A short shaft in a robot's arm carries a nylon gear in front and a belt pulley between two bearings.

Datum: the front face of the front bearing's inner ring.
- Backward from there: a 20 mm bore bearing (0 to 9 mm), a spacer (to 11), a keyed pulley with its shim (to 47) and a second bearing (to 56). An M6 screw and washer clamp the stack.
- Forward: the bearing's cover ends at 2 mm and has a 33 mm opening. The gear reaches from 6 to 31 mm, with a 22 mm bore and a recess in its back, 55 mm across and 8 mm deep.
- The gear has six M4 screws on a 35 mm circle and six 5 mm pins on 42 mm, midway between. Its first screw stands 1.7° from the pulley's key, anticlockwise seen from the front.
- Torque: 50 N m, with peaks of 96 N m both ways.
- The gear fits tightly and must come off for service. Ten a year.

Nylon cannot bear a key at 96 N m, so the shaft ends in a flange that drives the gear through pins. At 21 mm radius six pins carry 760 N each, about 15 MPa on 10 mm of nylon. The M4 screws only hold the gear on.

The flange is 54 mm across and 10 mm thick. It fills the gear's recess and stays 2 mm clear of the bearing cover. A 25 mm neck passes through the cover and forms the bearing's shoulder.

Behind it the shaft is 20 mm throughout, and ends 1 mm short of the washer so that the stack is clamped. The key seat weakens it most: counting only the 16.5 mm round that is left, 96 N m gives about 110 MPa in shear, and the belt's pull adds bending. That calls for 42CrMo4. It is turned, then the key seat is milled and the flange drilled, turned 1.7° from the key. An M10 thread in the front end takes a puller.

The model, in build123d:

```python
"""Planet shaft. z points forward, toward the gear; the datum, the front face of the front bearing's inner ring, lies at z = 603."""

from math import cos, degrees, pi, radians, sin
from build123d import *

UP = (0, 0, 1)
DOWN = (0, 0, -1)
RIGHT = (1, 0, 0)


def polar(radius, angle, centre=(0, 0)):
    return centre[0] + radius * cos(radians(angle)), centre[1] + radius * sin(radians(angle))


def bolt_circle(diameter, count, start=0, centre=(0, 0)):
    return [polar(diameter / 2, start + 360 * k / count, centre) for k in range(count)]


def level(points, z):
    return [(x, y, z) for x, y in points]


def facing(point, way):
    """A place whose z axis points along way."""
    return Plane(origin=point, z_dir=way).location


KEY = {12: (4, 4, 2.5), 15: (5, 5, 3), 20: (6, 6, 3.5), 30: (8, 7, 4), 40: (12, 8, 5), 42: (12, 8, 5)}  # DIN 6885 A by shaft: width, height, seat depth
BEARING = {608: (8, 22, 7), 6000: (10, 26, 8), 6002: (15, 32, 9), 6004: (20, 42, 12), 6005: (25, 47, 12), 6008: (40, 68, 15), 6808: (40, 52, 7), 6901: (12, 24, 6), 6904: (20, 37, 9)}  # ISO 15
LEAD = 0.5  # lead-in chamfer
SLIP = 0.03  # off a shaft or spigot that is pushed in by hand
SHIM = 0.5  # between the inner rings of a pair of bearings; chosen from 0.1 to 1 at assembly, to match the span of the outer rings
END_WASHER = (25, 5, 6)
BELT_FIT = 1  # off each centre distance: a belt goes on with 2 of slack, which its tensioner takes up
GEAR_Z = 609
GEAR_T = 25
M8_PITCH = 8
WRIST_TEETH = (26, 26)
WRIST_RADII = [n * M8_PITCH / 2 / pi for n in WRIST_TEETH]
PULLEY_LAG = degrees(BELT_FIT / WRIST_RADII[0])  # from the key seat to the first screw, anticlockwise seen from the front
GAP_Z = 556
PLATE_Z = 592
ARM_TOP = 600
ARM_GAP = PLATE_Z - GAP_Z
PLANET_PILOT = 22
PLANET_FLANGE = (54, 607, 617)
PLANET_SCREWS = bolt_circle(35, 6)
PLANET_DOWEL, PLANET_DOWELS = (5, 20), bolt_circle(42, 6, 30)  # they carry the torque
CUP_FLANGE = (68, 5)
LIP = 2
ARM_SHAFT = 20
PULLEY_KEY = (ARM_SHAFT, GAP_Z + ARM_GAP / 2, 32)


def outline(*corners, plane=Plane.XY):
    """A polygon through (x, y) or (x, y, corner radius)."""
    with BuildSketch(plane) as sketch:
        with BuildLine():
            Polyline(*[c[:2] for c in corners], close=True)
        make_face()
        for x, y, radius in (c for c in corners if len(c) > 2):
            fillet(sketch.vertices().sort_by_distance((x, y, 0))[0], radius)
    return sketch.sketch


def half_section(*corners):
    """Half the section of a round piece through (diameter, z) or (diameter, z, chamfer)."""
    points, line = [Vector(c[0] / 2, c[1]) for c in corners], []
    for k, corner in enumerate(corners):
        here, neighbours = points[k], (points[k - 1], points[(k + 1) % len(points)])
        line += [here + (other - here).normalized() * corner[2] for other in neighbours] if len(corner) > 2 else [here]
    return outline(*[(p.X, p.Y) for p in line], plane=Plane.XZ)


def holes(points, diameter, depth, way=DOWN, sink=0, counterbore=None, blind=False):
    """Drills from each point along way; a blind hole ends in the drill's point."""
    mouth = [(diameter, 0)]
    if sink:
        mouth = [(sink, 0), (diameter, (sink - diameter) / 2)]
    if counterbore:
        mouth = [(counterbore[0], 0), counterbore, (diameter, counterbore[1])]
    profile = half_section((0, 0), *mouth, (diameter, depth), (0, depth + 0.25 * diameter * blind))
    with Locations(*[facing(point, way) for point in points]):
        add(Solid.revolve(profile.face(), 360, Axis.Z), mode=Mode.SUBTRACT)


def key_seat(diameter, middle, length):
    width, _, depth = KEY[diameter]
    with BuildSketch(Plane(origin=(diameter / 2 - depth, 0, middle), x_dir=UP, z_dir=RIGHT)) as seat:
        SlotOverall(length, width)
    extrude(seat.sketch, amount=depth + 1, mode=Mode.SUBTRACT)


ARM_WASHER_Z = GAP_Z - BEARING[6904][2]
ARM_SHAFT_END = ARM_WASHER_Z + 2 * SHIM

(flange, low, high), shoulder, top = PLANET_FLANGE, ARM_TOP + CUP_FLANGE[1] - LIP, GEAR_Z + GEAR_T
with BuildPart() as shaft:
    revolve(half_section((0, ARM_SHAFT_END), (ARM_SHAFT, ARM_SHAFT_END, LEAD), (ARM_SHAFT, shoulder), (25, shoulder), (25, low), (flange, low, LEAD), (flange, high, LEAD),
                         (PLANET_PILOT - SLIP, high), (PLANET_PILOT - SLIP, top, 1), (0, top)), Axis.Z)
    key_seat(*PULLEY_KEY)
    with Locations(Rot(Z=PULLEY_LAG)):
        holes(level(PLANET_SCREWS, high), 4, high - low)
        holes(level(PLANET_DOWELS, high), PLANET_DOWEL[0], high - low)
    holes([(0, 0, top)], 10, 14, blind=True)  # thread for a puller
    holes([(0, 0, ARM_SHAFT_END)], END_WASHER[2], 16, UP, blind=True)

result = shaft.part
```
